Cartons climbing a 9.9° spiral on smooth plastic slats need extra grip, so some slats get a pair of pads that stand above the deck, pushed in by hand from below. The deck is 3 mm thick and has two slots of 33 x 4 mm, centred 66 mm either side of the slat's middle and 4.5 mm ahead of its chain link's middle; under it, the way from slot to slot is a 2.5 mm gap between the slat's legs, centred 1.75 mm behind the link's middle, with 0.8 mm root fillets and a keel 0.8 mm deep, and a rib stands 9.4 mm ahead at the slots' outer ends. A slat carries about 42 N, in a dry hall with cardboard dust, two shifts a day; 10,800 pairs a year are needed.

The pads must grip cardboard on a slope that asks for a friction coefficient of tan 9.9° = 0.17, and must stay in slots open at both faces. Nitrile rubber does both: it grips, and it folds enough to be buttoned through.

Each pad's head is 35 x 6 mm and stands 1.2 mm above the deck, with its top edge rounded by 0.8 mm. The neck fills the 33 x 4 mm slot, so the head overlaps the deck by 1 mm all round. A foot 2 mm thick and 37 mm long stops the pad from being pulled up through the slot. Its front edge stays 0.9 mm short of the rib.

A tie 1.6 mm wide and 1.1 mm thick keeps the two pads a pair. It runs 0.9 mm below the deck, clear of the legs' fillets and the keel. The piece is pressed on its edge, because the necks are undercut from above and below but draw freely sideways.

The part in FreeCAD (millimetres):

```python
"""Friction insert. Two rubber pads that button through a slat from below and stand proud of its deck; a tie between the slat's legs keeps them a pair.
x is from the slat's middle, y ahead from the chain link's middle, z up from the chain's pins, 33 below the deck's top. The code's front is the trailing edge, its back the one next to the rib."""

import FreeCAD as App
import Part
from FreeCAD import Vector

DECK_Z = 33
DECK_T = 3
LUG_GAP_Y = (-3, -0.5)
PAD_X = 66
PAD_Y = 4.5
PAD_L = 35
PAD_W = 6
PAD_H = 1.2
PAD_RIM, PAD_FOOT, PAD_FOOT_T, PAD_TIE = 1, 1, 2, (1.6, 1.1)
Z = Vector(0, 0, 1)
SIDES = (-1, 1)


def pad_outline(side, z, grow=0):
    """Of one pad of a friction insert."""
    long, wide = PAD_L / 2 + grow, PAD_W / 2 + grow
    radius = wide - 0.5
    arcs = []
    for u, v, angle in ((1, 1, 0), (-1, 1, 90), (-1, -1, 180), (1, -1, 270)):
        centre = Vector(side * PAD_X + u * (long - radius), PAD_Y + v * (wide - radius), z)
        arcs.append(Part.makeCircle(radius, centre, Z, angle, angle + 90))
    edges = []
    for arc, following in zip(arcs, arcs[1:] + arcs[:1]):
        edges += [arc, Part.makeLine(arc.Vertexes[-1].Point, following.Vertexes[0].Point)]
    return Part.Face(Part.Wire(edges))


under, (tie_w, tie_t), middle = DECK_Z - DECK_T, PAD_TIE, sum(LUG_GAP_Y) / 2
sole, long = under - PAD_FOOT_T, PAD_L / 2 + PAD_FOOT
front, back = middle - tie_w / 2, PAD_Y + PAD_W / 2 + PAD_FOOT
top = DECK_Z + PAD_H

tie = Part.makeBox(2 * PAD_X, tie_w, tie_t, Vector(-PAD_X, front, sole))
parts = []
for s in SIDES:
    parts.append(Part.makeBox(2 * long, back - front, PAD_FOOT_T, Vector(s * PAD_X - long, front, sole)))
    parts.append(pad_outline(s, under, -PAD_RIM).extrude(Z * DECK_T))
    parts.append(pad_outline(s, DECK_Z).extrude(Z * PAD_H))
p = tie.multiFuse(parts).removeSplitter()

result = p.makeFillet(0.8, [e for e in p.Edges if e.CenterOfMass.z > top - 0.001])
Part.show(result)
```
